Compressed air enters a hand-held spray gun at the foot of its grip. A short fitting joins the grip to a coupling plug there. Measure from the spot face on the grip.

- Grip (aluminium): G1/4 thread, 14 mm deep; mouth 13.5 mm wide and 2 mm deep, flared to 14.2 mm at the face
- Coupling plug (brass): G1/4 thread, 10 mm deep, with the same mouth; the plug reaches 34 mm beyond the fitting's shoulder
- Side load of 100 N at the plug's free end
- Air at 2 bar, up to 250 l/min, without leaks at either end
- Earths the gun to the plug
- Every gram counts in the painter's hand
- Tightened with a spanner; the plug can be changed
- 8,000 a year

Weight decides the material: aluminium 6061-T6 comes to about 9 g, where brass would be nearly 30 g. It is turned from hexagon bar and anodised black, with threads and shoulders masked so that they stay bare and carry the earth.

The hexagon is 15 mm across flats and 10.5 mm long. Its end faces seat on the grip and the plug. They overlap the 14.2 mm mouths by only 0.4 mm at the flats, which is thin. Each thread ends in a 2 mm relief, 11.2 mm across, that holds an 11 x 1.5 O-ring. In the 13.5 mm mouth the ring is squeezed by 23%, so the joint doesn't rely on thread sealant.

The threaded ends are 12 mm long toward the grip and 9 mm toward the plug. A 7.5 mm bore runs through. At the grip's relief the side load gives 100 × 44.5 / 110 = 40 MPa, well within the alloy.

CAD program (CadQuery, mm):

```python
"""Nipple."""

import cadquery as cq
from math import cos, radians, tan

G14 = 13.157
G_PITCH = 25.4 / 19
RELIEF = 2
NIPPLE_HEX, NIPPLE_HEX_L, NIPPLE_ENDS, NIPPLE_BORE = 15, 10.5, (12, 9), 7.5  # threaded ends and bore
# d, pitch, start, end along the piece's own axis
NIPPLE_THREADS = (
    (G14, G_PITCH, -NIPPLE_ENDS[0], -RELIEF),
    (G14, G_PITCH, NIPPLE_HEX_L + RELIEF, NIPPLE_HEX_L + NIPPLE_ENDS[1]),
)


def turned(*points):
    """Revolves a profile of (x, diameter)."""
    corners = [(points[0][0], 0), *((x, d / 2) for x, d in points), (points[-1][0], 0)]
    return cq.Workplane("XY").polyline(corners).close().revolve(360, (0, 0, 0), (1, 0, 0))


def threaded(thread, shoulder):
    """An outside thread with its chamfer, and the relief between it and the shoulder."""
    d, pitch, start, end = thread
    edge, root = 0.7 * pitch, round(d - 1.5 * pitch, 1)
    if shoulder > end:
        return turned((start, d - 2 * edge), (start + edge, d), (end, d), (end, root), (shoulder, root))
    return turned((shoulder, root), (start, root), (start, d), (end - edge, d), (end, d - 2 * edge))


def hexagon(flats, start, end, cut=0.1):
    """Hexagon bar with its corners chamfered at 30 degrees; cut is the chamfer's depth as a share of the flats."""
    wide, edge = flats / cos(radians(30)) + 0.01 * flats, cut * flats * tan(radians(30))
    return (
        cq.Workplane("YZ")
        .workplane(offset=start)
        .polygon(6, flats / cos(radians(30)))
        .extrude(end - start)
        .intersect(
            turned((start, wide - 2 * cut * flats), (start + edge, wide), (end - edge, wide), (end, wide - 2 * cut * flats))
        )
    )


bore = (
    cq.Workplane("YZ")
    .workplane(offset=-NIPPLE_ENDS[0])
    .circle(NIPPLE_BORE / 2)
    .extrude(NIPPLE_ENDS[0] + NIPPLE_HEX_L + NIPPLE_ENDS[1])
)

result = (
    hexagon(NIPPLE_HEX, 0, NIPPLE_HEX_L, cut=0.05)
    .union(threaded(NIPPLE_THREADS[0], 0))
    .union(threaded(NIPPLE_THREADS[1], NIPPLE_HEX_L))
    .cut(bore)
)
```
